This is the output member of an open cycloidal reducer: two cranks push it round, and the robot's arm bolts to it. We need 3,000 a year. Take z = 0 at the housing's mounting face, output up.

- Arm: 135 h7 spigot, six M14 threads at (0, ±42) and (±28, ±40), two 6 mm pin holes, 10 deep, at (0, 30.5) and (0, 55.5). Nothing above z = 35.
- Main bearing: bore 115, 15 wide, backed at z = 14.5. The output seal runs on the 135.
- Cranks at (±36, 0): bearing cups 35 across, backs at z = 12.25. Each crank carries a gear 55.5 across from z = 20 to 27, and ends at z = 30. A 22.5 mm pinion comes up the centre to the gears.
- Two discs orbit by 1.3 mm between z = -0.5 and -23.5. They can have windows, clear of 34 mm bores at the cranks.
- A holding flange at z = -23.5 carries the cranks' other bearings and half of the 1,029 N m peak torque.

Half the torque has to cross from the holding flange, so the carrier reaches through the discs with two posts in one piece with it. It is forged in C45 with its posts, then turned and milled from both sides. Seats and crank bores are ground with the holding flange in place, which keeps both ends of each crank in line.

Each post is 60 wide and reaches from 23.5 to 51 mm off the axis. It takes three M8 threads and a dowel. Six screws at 27 kN hold about 770 N m by friction, against 515.

The gears lie in 58.5 pockets, with 1.5 mm of air round them. That leaves 2.25 mm to the output spigot. The thinnest outer wall is 1.7 mm, where the M14 threads at (±28, ±40) end just inside the main bearing's seat. The face stands at z = 31, 1 mm above the crank ends.

Cup bores are 34.98, a press fit, because any play there becomes backlash. They run straight through, and each has a circlip groove behind the cup.

The model, in build123d:

```python
"""Open carrier."""

from math import hypot, radians, tan
from build123d import *

LEAD = 0.5  # lead-in on bores, spigots and shaft ends
DRILL_POINT = 140
PRESS = 0.015  # a shaft stands this much over the bore of the ring that is pressed on it
PITCH = {6: 1, 8: 1.25, 10: 1.5, 14: 2}  # ISO 261 coarse threads
PIN_L = 23
MID = -12  # the plane between the two discs
RING_TOP, RING_BOTTOM = MID + PIN_L / 2, MID - PIN_L / 2
MODULE = 1.5
PLANET_TEETH = 36
PINION_TEETH = 12
CRANK_R = MODULE * (PLANET_TEETH + PINION_TEETH) / 2
MAIN_BEARING = (115, 145, 15)
TAPER_BEARING = (15, 35, 11.75)
CUP_SEAT_D = TAPER_BEARING[1] - 0.02  # N6: the cups are pressed in, since any play of theirs is backlash at the output
CRANK_WASHER = (15, 28, 1)  # AS 1528
OUTPUT_SEAL = (135, 156, 7)
CUP_CLIP = (35, 37, 1.5, 3.4, 5.4)  # DIN 472
CLIP_PLAY = 0.1
ECCENTRIC_W = PIN_L / 2
CONE_AT = ECCENTRIC_W + CRANK_WASHER[2]
CUP_BACK = CONE_AT + TAPER_BEARING[2]
FLANGE_D = 190
OUTPUT_D = OUTPUT_SEAL[0]  # output spigot, 135 h7
OPEN_FACE = 31
MAIN_SEAT_D, SHOULDER = MAIN_BEARING[0] + PRESS, RING_TOP + MAIN_BEARING[2]
OUTPUT_M, OUTPUT_THREAD = 14, 18
OUTPUT_HOLES = [(x, side * y) for side in (1, -1) for x, y in ((-28, 40), (0, 42), (28, 40))]
INNER_PIN_HOLE, OUTER_PIN_HOLE, PIN_HOLE_DEPTH = (0, 30.5), (0, 55.5), 10
OPEN_PIN_D = 6
POCKET_D, POCKET_FLOOR = 58.5, 18
PILOT_D, PILOT_DEPTH, WELL_D, CENTRE_BORE = 50, 6, 42, 32
POST_R, POST_Y, POST_X, POST_CORNER = 51, 23.5, 30, 6
POST_M = 8
POST_THREAD = 16
POST_SCREWS = [(x, side * y) for side in (1, -1) for x, y in ((-19, 33), (0, 43), (19, 33))]
DOWEL_D = 8
DOWEL_DEPTH = 12
DOWEL_SEAT_D = DOWEL_D - 0.02  # P7: the dowels are pressed into the posts, and can't work out through the holding flange
DOWELS = [(0, 30.5), (3, -30.5)]
UP = (Align.CENTER, Align.CENTER, Align.MIN)
DOWN = (Align.CENTER, Align.CENTER, Align.MAX)
FLIP = Rot(180, 0, 0)
CRANKS = [(CRANK_R, 0), (-CRANK_R, 0)]


def broken(corners):
    """An outline of (r, z) corners; a third number chamfers that corner."""
    points = []
    for before, (r, z, *size), after in zip([corners[-1], *corners], corners, [*corners[1:], corners[0]]):
        for other in (before, after) if size else ():
            share = size[0] / hypot(other[0] - r, other[1] - z)
            points.append((r + (other[0] - r) * share, z + (other[1] - z) * share))
        points += [] if size else [(r, z)]
    return points


def section(corners):
    """The half section of a round piece, ready to revolve about Z."""
    with BuildSketch(Plane.XZ) as sketch:
        with BuildLine():
            Polyline(broken(corners), close=True)
        make_face()
    return sketch.sketch


def drilled(d, depth, mouth=0.0, thread=None, point=DRILL_POINT):
    """What a drill takes out, from z = 0 down; thread is (diameter, depth)."""
    top = thread[0] / 2 if thread else d / 2
    corners = [(0, 0), (top + mouth, 0), (top, -mouth)] if mouth else [(0, 0), (top, 0)]
    if thread:
        corners += [(top, -thread[1]), (d / 2, -thread[1])]
    corners += [(d / 2, -depth), (0, -depth - d / 2 / tan(radians(point / 2)))]
    with BuildPart() as hole:
        revolve(section(corners), Axis.Z)
    return hole.part


def tap_drill(m):
    return round(m - PITCH[m] + 0.001, 1)


def drill_depth(m, thread):
    return thread + 2.5 * PITCH[m]


def tapped(m, thread):
    return drilled(tap_drill(m), drill_depth(m, thread), LEAD, (m, thread))


def bored(d, top, bottom):
    """A through bore with a lead-in at each end."""
    with BuildPart() as bore:
        revolve(section([(0, top), (d / 2 + LEAD, top), (d / 2, top - LEAD), (d / 2, bottom + LEAD), (d / 2 + LEAD, bottom), (0, bottom)]), Axis.Z)
    return bore.part


def at(points, z, flipped=False):
    return [Pos(x, y, z) * (FLIP if flipped else Rot()) for x, y in points]


def posts(grown=0.0):
    """The carrier's two posts; grown, they are the discs' windows."""
    with BuildSketch() as sketch:
        Circle(POST_R + grown)
        Rectangle(2 * (POST_X + grown), 2 * FLANGE_D, mode=Mode.INTERSECT)
        Rectangle(FLANGE_D, 2 * (POST_Y - grown), mode=Mode.SUBTRACT)
        fillet(sketch.vertices(), POST_CORNER + grown)
    return sketch.sketch


def carrier_body(face):
    seat, spigot = MAIN_SEAT_D / 2, OUTPUT_D / 2
    with BuildPart() as carrier:
        revolve(section([(0, face), (spigot - LEAD, face), (spigot, face - 2 * LEAD), (spigot, SHOULDER, LEAD), (seat, SHOULDER), (seat, RING_TOP, LEAD), (0, RING_TOP)]), Axis.Z)
        with BuildSketch(Plane.XY.offset(RING_BOTTOM)):
            add(posts())
        extrude(amount=PIN_L)
        chamfer([e for f in carrier.faces().group_by(Axis.Z)[0] for e in f.edges()], LEAD)
        with Locations(at(OUTPUT_HOLES, face)):
            add(tapped(OUTPUT_M, OUTPUT_THREAD), mode=Mode.SUBTRACT)
        with Locations(at(POST_SCREWS, RING_BOTTOM, flipped=True)):
            add(tapped(POST_M, POST_THREAD), mode=Mode.SUBTRACT)
        with Locations(at(DOWELS, RING_BOTTOM, flipped=True)):
            add(drilled(DOWEL_SEAT_D, DOWEL_DEPTH + 1, LEAD), mode=Mode.SUBTRACT)
    return carrier.part


with BuildPart() as carrier:
    add(carrier_body(OPEN_FACE))
    with Locations(at(CRANKS, POCKET_FLOOR)):
        Cylinder(POCKET_D / 2, OPEN_FACE - POCKET_FLOOR, align=UP, mode=Mode.SUBTRACT)
    pilot, well, step = PILOT_D / 2, WELL_D / 2, OPEN_FACE - PILOT_DEPTH
    revolve(section([(0, OPEN_FACE), (pilot + LEAD, OPEN_FACE), (pilot, OPEN_FACE - LEAD), (pilot, step), (well, step, LEAD), (well, POCKET_FLOOR), (0, POCKET_FLOOR)]), Axis.Z, mode=Mode.SUBTRACT)
    add(bored(CENTRE_BORE, POCKET_FLOOR, RING_TOP), mode=Mode.SUBTRACT)
    with Locations(CRANKS):
        add(bored(CUP_SEAT_D, POCKET_FLOOR, RING_TOP), mode=Mode.SUBTRACT)
    with Locations(at(CRANKS, MID + CUP_BACK + CUP_CLIP[2])):
        Cylinder(CUP_CLIP[1] / 2, CUP_CLIP[2] + CLIP_PLAY, align=DOWN, mode=Mode.SUBTRACT)
    with Locations(at([INNER_PIN_HOLE, OUTER_PIN_HOLE], OPEN_FACE)):
        add(drilled(OPEN_PIN_D, PIN_HOLE_DEPTH, LEAD), mode=Mode.SUBTRACT)

result = carrier.part
```
